A vending machine's front door hangs on the cabinet's left front corner, where thin sheets need a backbone. Datum: x = 0 at mid-cabinet, y = 0 at its front face, z from the floor.

- The post joins the side sheet (inner face x −438.8) and the front sheet (inner face y 1.5).
- Three hinge leaves are welded outside the side sheet, over y 0 to 15, at z 330, 940 and 1550. The door weighs about 31 kg, with its centre 325 mm from the hinge.
- A cross beam butts against the post at z 209 to 239 and brings up to 1.15 kN from the door's stay.
- The chamber floor at z 533 steadies the corner.
- Free room: to x −398 and y 44, between the side sheet's bend at z 122 and the roof's lip at z 1680.
- Indoor use, 200 a year.

Two sheets meet here at a right angle, so a rolled angle fits: each leg lies flat on one sheet and can be welded along its edge. It is sawn from S235 bar and needs no other work. A closed box would hide a face from the coating.

The 40 × 40 mm section ends at x −398.8 and y 41.5, just inside the free room. One leg runs behind the side sheet from y 1.5 to 41.5 and so backs the hinge leaves.

The stay's pull decides the strength. Taken as a beam between its foot and the chamber floor, 408 mm apart, the post sees 1150 N × 114 × 294 / 408 = 94 N m. An angle left free bends most easily about its diagonal axis, where its section modulus is only 1.4 cm³. That makes about 67 MPa, low for S235 even if the sheets did no more than hold the post at its foot and at the floor.

It runs from z 125 to 1678, 1553 mm long, clear of the bend below and the lip above.

The part in CadQuery (millimetres):

```python
"""Hinge post. Here x = 0 and y = 0 are its outer corner, which stands at x -438.8, y 1.5 in the cabinet; z is from the floor."""

import cadquery as cq

POST = 40
POST_T = 5
POST_Z = (125, 1678)


def post(z0, z1, w=POST, t=POST_T):
    return (
        cq.Workplane("XY")
        .workplane(offset=z0)
        .polyline([(0, 0), (w, 0), (w, t), (t, t), (t, w), (0, w)])
        .close()
        .extrude(z1 - z0)
    )


result = post(*POST_Z)
```
